This is the left flank, as seen from in front, of a tracked machine's hull, a closed box for batteries that carries a scissor lift and puts up to 1.7 kN on this flank. With x outward from the machine's middle, y rearward and z up from the floor, it runs from y −635 to 615, joins at x 130, z 280 the tub's wall, which starts at y −495, and ahead of that the nose plate's shelf, gives a tilt sensor 36 mm wide a shelf at z 280, x 150, and lets batteries lift out inside x 130. At x 177 on its top, z 400, come M8 lift bolts at y −540, 200 and 595, M5 lid screws at y −443, −263, −121, 103, 297 and 498, and an M5 panel screw at y −600, with another below it at z 275; its outer face, x 195, takes M5 screws at z 338, y −517 and −459, and at z 370, y −617 and −588. We need 5 a year.

Shelf, wall and lid flange all run the full length, so one 5 mm S235 sheet with two bends makes them, laser-cut and folded. It is then welded to the tub and the end plates.

The shelf is 65 mm wide and the wall 125 mm high. The top flange is 35 mm wide and ends at x 160, 30 mm outside the batteries' way, while still holding every screw at x 177.

The lift's load comes down the wall and bends the shelf at the tub's weld, 62.5 mm away: 1,700 × 62.5 = 106,000 Nmm. Even if only 300 mm of the length works, its section of 1,250 mm³ sees 85 MPa, well under the steel's 235 MPa.

The M5 screws go into threads cut in the sheet, about six turns in 5 mm, so they need no nuts inside the closed hull. The lift bolts pass through 9 mm holes to nuts. All holes at x 177 lie within 6 mm of a bend, which would pull them out of round, so they are drilled, and the M5 ones tapped, after folding.

The model, in build123d:

```python
"""Left hull side. It is drawn at +x and mirrored at the end: here x points to the right as seen from in front of the machine, so the finished part lies at -x, with its outer face at x = -195."""

from types import SimpleNamespace as Sizes
from build123d import *

CUT = Mode.SUBTRACT
RIGHT = (1, 0, 0)
LEFT = (-1, 0, 0)
REAR = (0, 1, 0)
UP = (0, 0, 1)
DOWN = (0, 0, -1)
SIDES = (-1, 1)
CLEAR = {3: 3.4, 4: 4.5, 5: 5.5, 6: 6.6, 8: 9, 10: 11, 16: 17.5}
BEAM_Y = (-200, 200)
HULL_T, TUB_X, HULL_X = 5, 130, 195
SHELF_Z = 280
HULL_Z = 400
NOSE_Y = -635
TAIL_Y = 615
BOLT_X = 177
FLANGE_X = 160
LID_EDGE = 70
LID_SPLIT = -192
PANEL_SCREW_Y = -600
CASE_SCREWS = [(-617, 370), (-588, 370)]
RATING_AT = (-488, 338)
RATING_BOLT = 29
RATING_SCREWS = [(RATING_AT[0] + s * RATING_BOLT, RATING_AT[1]) for s in SIDES]
CHARGER = Sizes(box=(49, 180, 96), bolt=5, holes=(0, 60), at=(157, 0))
HULL_EARTH = (148, -140)
BAR_W = 50
BAR_Y = (-540, BEAM_Y[1], 595)
LID_Y = [(BAR_Y[0] + BAR_W / 2 + 2, LID_SPLIT - 1), (LID_SPLIT + 1, BAR_Y[1] - BAR_W / 2 - 2), (BAR_Y[1] + BAR_W / 2 + 2, BAR_Y[2] - BAR_W / 2 - 2)]  # the front and rear edges of the three lids


def shape(corners, plane=Plane.XY):
    """A sketch through corners (u, v), or (u, v, radius)."""
    with BuildSketch(plane) as sketch:
        Polygon(*[c[:2] for c in corners], align=None)
        for c in corners:
            if len(c) > 2 and c[2]:
                fillet(sketch.vertices().sort_by_distance((c[0], c[1], 0))[0], c[2])
    return sketch.sketch


def bent(line, t, r=None):
    """The corners of a sheet's section: one face follows line, the metal lies to its left, and bends have the inner radius r."""
    r, points = r or t, [Vector(*p) for p in line]
    ways = [(b - a).normalized() for a, b in zip(points, points[1:])]
    near, far = [], []
    for p, a, b in zip(points, [ways[0], *ways], [*ways, ways[-1]]):
        turn, q = a.cross(b).Z, p + Vector(-a.Y - b.Y, a.X + b.X) * (t / (1 + a.dot(b)))
        radii = (0, 0) if abs(turn) < 1e-9 else (r + t, r) if turn > 0 else (r, r + t)
        near.append((p.X, p.Y, radii[0]))
        far.append((q.X, q.Y, radii[1]))
    return near + far[::-1]


def prism(corners, axis, start, end, mode=Mode.ADD):
    """Extrudes corners along axis from start to end; they are (y, z) for "x", (x, z) for "y" and (x, y) for "z"."""
    plane, way = {"x": (Plane.YZ.offset(start), RIGHT), "y": (Plane.XZ.offset(-start), REAR), "z": (Plane.XY.offset(start), UP)}[axis]
    extrude(shape(corners, plane), amount=end - start, dir=way, mode=mode)


def pegs(d, points, way, length, mode=Mode.ADD):
    add([Solid.make_cylinder(d / 2, length, Plane(p, z_dir=way)) for p in points], mode=mode)


def drilled(d, points, way, depth):
    pegs(d, points, way, depth, CUT)


def fixings(unit, place=(0, 0)):
    a, b = unit.holes
    return sorted({(place[0] + s * a, place[1] + t * b) for s in SIDES for t in SIDES})


def level(points, z):
    return [(x, y, z) for x, y in points]


def lid_screws(span):
    return [(s * BOLT_X, y) for s in SIDES for y in (span[0] + LID_EDGE, span[1] - LID_EDGE)]


hand = -1

with BuildPart() as part:
    prism(bent([(TUB_X, SHELF_Z - HULL_T), (HULL_X, SHELF_Z - HULL_T), (HULL_X, HULL_Z), (FLANGE_X, HULL_Z)], HULL_T), "y", NOSE_Y, TAIL_Y)
    drilled(CLEAR[8], [(BOLT_X, y, HULL_Z) for y in BAR_Y], DOWN, HULL_T)
    drilled(5, [(x, y, HULL_Z) for span in LID_Y for x, y in lid_screws(span) if x > 0], DOWN, HULL_T)
    drilled(5, [(BOLT_X, PANEL_SCREW_Y, SHELF_Z - HULL_T)], UP, HULL_Z)
    drilled(5, [(HULL_X, y, z) for y, z in RATING_SCREWS], LEFT, HULL_T)
    if hand < 0:
        drilled(5, [(HULL_X, y, z) for y, z in CASE_SCREWS], LEFT, HULL_T)
        mirror(about=Plane.YZ, mode=Mode.REPLACE)
    else:
        drilled(6, [(*HULL_EARTH, SHELF_Z)], DOWN, HULL_T)
        drilled(CLEAR[CHARGER.bolt], level(fixings(CHARGER, CHARGER.at), SHELF_Z), DOWN, HULL_T)

result = part.part
```
